Wires leave a robot joint through the middle of a turning tube, and they need a fixed point just above it so that their plugs never feel the twist. Please design that point.

Datum is the joint's axis and the plane of two standoff tops, which have M3 threads at x = −15 mm, y = ±26 mm. On the axis, 2.7 mm below that plane, a plastic bush 21 mm across turns by up to a full turn either way. The bundle must stay centred on the axis. Its middle lies 2.1 mm from whatever it is tied to, and the cable ties go round it 4 to 8 mm above the plane. Allow for a 10 N pull along the axis. It is dry inside, with a sealed cap above. A technician must be able to lift the piece off with two screws. Three joints an arm make 900 a year.

One flat piece with one bend does this. A 7 mm wide bar joins the two standoffs and passes beside the wires. A 4 mm stem runs from its middle toward the axis and turns up into a tab. The tab's face stands 2.1 mm from the axis, which puts the bundle exactly on it. The tab rises 10 mm above the standoffs, so the ties have a straight length to grip.

It is laser cut from 1.5 mm aluminium 5052-H32, which takes the bend at an inside radius of 1.5 mm. Pulled with 10 N along the axis, the stem bends at its root to 10 × 11.5 / 1.5 = 77 MPa, well inside what this sheet bears. The underside is flat, so the 2.7 mm over the turning bush stays free. Tumbling takes off the edges that could cut insulation.

The model, in OpenSCAD:

```openscad
// Large tie bridge.

$fn = 96;

eps = 0.01;

BUS_R = 2.1;  // the middle of the bus lies this far from what it is tied to

// the bridge over the cable tube, to whose tab the bus is tied
post_angles = [120, 240];
bridge_t = 1.5;
bridge_w = 7;
tab_w = 4;
tab_x = -BUS_R;

post_r = 30;
post_clear = 3.4;  // M3
tab_h = 10;
blend = 0.6;

function polar(r, degrees) = [r * cos(degrees), r * sin(degrees)];

post_spots = [for (a = post_angles) polar(post_r, a)];

// A bar between two posts, with a stem toward the axis.
module bridge_outline(stem_end) {
    x = post_spots[0][0];
    offset(r = -blend) offset(delta = blend) {
        hull()
            for (p = post_spots)
                translate(p) circle(d = bridge_w);
        translate([x, -tab_w / 2]) square([stem_end - x, tab_w]);
    }
}

module bridge_holes() {
    for (p = post_spots)
        translate([p[0], p[1], -eps])
            cylinder(d = post_clear, h = bridge_t + 2 * eps);
}

// Side view of the tab, with the middle of its bend at the origin.
module tab_profile() {
    t = bridge_t;
    translate([-t, -2 * t]) square(t);
    intersection() {
        difference() {
            circle(2 * t);
            circle(t);
        }
        translate([0, -2 * t]) square(2 * t);
    }
    translate([t, 0]) square([t, tab_h - 2 * t]);
}

module bridge() {
    t = bridge_t;
    difference() {
        union() {
            linear_extrude(t) bridge_outline(tab_x - 2 * t);
            translate([tab_x - 2 * t, 0, 2 * t])
                rotate([90, 0, 0])
                    linear_extrude(tab_w, center = true) tab_profile();
        }
        bridge_holes();
    }
}

bridge();
```
